- Job: the cylindrical body of a spring balancer that relieves a robot's lower arm. It encloses two nested coil springs and ties the balancer's two ends together.
- Datum: the shoulder of the steel eye head, at 0. The steel end collar's inner ledge and the cap's spring face lie at 555 mm.
- Head and collar are made to suit the barrel's diameters. Neither joint ever has to come apart.
- The outer spring is 142 mm across and grows by less than 1 mm when squeezed.
- A bronze guide ring, turned to suit the bore, slides between 40 and 235 mm from the datum.
- Load: the springs push the cap away from the head with up to 12.5 kN at every swing of the arm, and 14 kN in a runaway.
- Room: a passing counterweight leaves a 176 mm circle round the barrel's axis.
- Indoors, with dust and oil mist.
- 300 a year.

The spring sets the inside and the counterweight the outside, so the wall has to fit between 143 and 176 mm. Seamless tube of 159 mm does this without any forming. I saw it to 555 mm and grind the bore to 147.4, because the guide ring needs a round, smooth track. That leaves 2.7 mm round the spring at rest.

The wall is then 5.8 mm. The pull is no problem: 14,000 N over 2,790 mm² is 5 MPa. The thickness serves the grinding and the welds.

Since neither joint ever has to come apart, head and collar are welded on, and S355 welds readily. The springs still go in and out at the collar, into which the cap screws. Both ends are plain and square: one stands on the head's shoulder, the other meets the collar's ledge. The bore is the same from end to end, so the grinding wheel passes straight through. The outside stays as drawn and is painted after welding.

The model, in OpenSCAD:

```openscad
// Barrel, along z from the axis of the head's eye; the brief's datum, the head's shoulder, lies at z = 105.

$fn = 256;

tube = 159;
bore = 147.4;
tube_from = 105;
tube_to = 660;
eps = 0.1;

module rod(d, start, end) {
    translate([0, 0, start])
        cylinder(d = d, h = end - start);
}

difference() {
    rod(tube, tube_from, tube_to);
    rod(bore, tube_from - eps, tube_to + eps);
}
```
